The cutting unit of a robotic mower slides up and down in a nylon guide. Two of these parts, one at each end of the guide, carry the sliding.

- Moving part: an aluminium tube, 80 mm across, greased. It travels 45 mm when the height is set and jumps up to 10 mm over humps.
- Seat in the guide: 85 mm bore, 12 mm deep to a shoulder. At half depth runs a groove, 86.4 mm across and 2.4 mm wide.
- The ends of the two lie 83.5 mm apart overall. The ground can lift the 24 N unit at 152 mm off the axis, so each takes about 44 N sideways.
- It must go in by hand from the open end, without screws or glue, and stay in.
- Damp and some fine dirt.
- Yearly need: 6,000.

Acetal slides well on aluminium and hardly swells in the damp, so it keeps its clearance where nylon would tighten. The load is trivial: 44 N on 80 × 12 mm is 0.05 MPa. The shape therefore follows from fitting, and at this number it is moulded.

It is a ring of 80.3 mm bore and 85 mm outside, 12 mm long, which fills the seat. The 0.3 mm of play lets the tube drop back by its own weight.

To hold without fasteners, the ring carries a bead 0.6 mm high and 2 mm wide at mid-length. Its front slopes, so it rides in; its back is square and catches in the groove. For the bead to pass the bore, the ring must shrink by 1.2 mm in diameter, or 3.8 mm in circumference. One slit of 4.5 mm allows that. Chamfers at both ends lead the ring into its seat and the tube into the ring.

The part in CadQuery (millimetres):

```python
"""Guide bush. A slit ring, which springs into its seat and catches there by its bead."""

import cadquery as cq

CUP_D = 80
GUIDE_SEAT, GUIDE_BEAD, GUIDE_SLIT = 85, (0.6, 2), 4.5  # bead: high, wide
GUIDE_BUSH = (CUP_D + 0.3, GUIDE_SEAT, 12)  # bore, outside, length

(bore, outside, length), (high, wide) = GUIDE_BUSH, GUIDE_BEAD
r, ledge = outside / 2, (length + wide) / 2
bush = (
    cq.Workplane("XZ")
    .polyline([(bore / 2, length - 0.5), (bore / 2 + 0.5, length), (r - 0.5, length), (r, length - 0.5), (r, ledge), (r + high, ledge), (r + high, ledge - wide / 2), (r, ledge - wide),
               (r, 0.5), (r - 0.5, 0), (bore / 2 + 0.5, 0), (bore / 2, 0.5)])
    .close()
    .revolve(360, (0, 0), (0, 1))
    .cut(cq.Workplane("XY").box(outside, GUIDE_SLIT, length, centered=(False, True, False)))
)

result = bush
```
